Each end of a carriage's two axles needs a rubbing pad that keeps the carriage from swaying sideways between two steel rails. The axle's end is 17 mm in diameter, with a flat face and a plain hole 8 mm wide and 12 mm deep. The rail's face stands 5 mm away from it, and we want about 1 mm of play there. An off-centre reel tilts the carriage, so that an upper pad on one side and a lower one on the other each press on their rail with up to 200 N, while it climbs at 83 mm/s. The rails are painted and dry. Worn pads should be replaced without taking the axle apart. Four go into every machine, 1,200 a year.

The pad rubs dry on painted steel, so I make it of acetal, turned from bar. It is a small mushroom: a stem for the hole and a head for the rail.

The head is 4 mm thick, which leaves 1 mm of the 5 mm gap as play. It is 15 mm across, a little inside the axle's 17 mm end, so the axle backs it fully. Its rim is chamfered to a 13 mm face, which rides over a speck or a step in the rail without catching. On that face 200 N make 200 / 133 = 1.5 MPa.

The stem is 8.1 mm in an 8 mm hole. That press holds the pad, since the load only pushes it further in. A worn one can't be prised out, as its head lies flat within the axle's end and leaves no edge to get under. Nor can a pad 14 mm long leave through a 5 mm gap, so the carriage first comes out of the rails. Then the pad is drilled through at 4.2 mm and tapped M5, and an M5 x 40 screw, run in against the hole's floor, jacks it out. The axle stays in one piece. The stem is 10 mm long, 2 mm short of the hole's floor, so the head always seats on the axle's face, and its tip is tapered to start the press.

CAD program (FreeCAD, mm):

```python
"""Guide pad."""

import FreeCAD as App
import Part
from FreeCAD import Vector

PAD = 4


def turned(*corners):
    """Revolves a half section, given as (diameter, z), about z."""
    points = [Vector(d / 2, 0, z) for d, z in corners]
    half = Part.Face(Part.makePolygon(points + points[:1]))
    return half.revolve(Vector(0, 0, 0), Vector(0, 0, 1), 360)


pad = turned((0, -10), (7, -10), (8.1, -9), (8.1, 0), (15, 0), (15, PAD - 1), (13, PAD), (0, PAD))

result = pad
Part.show(result)
```
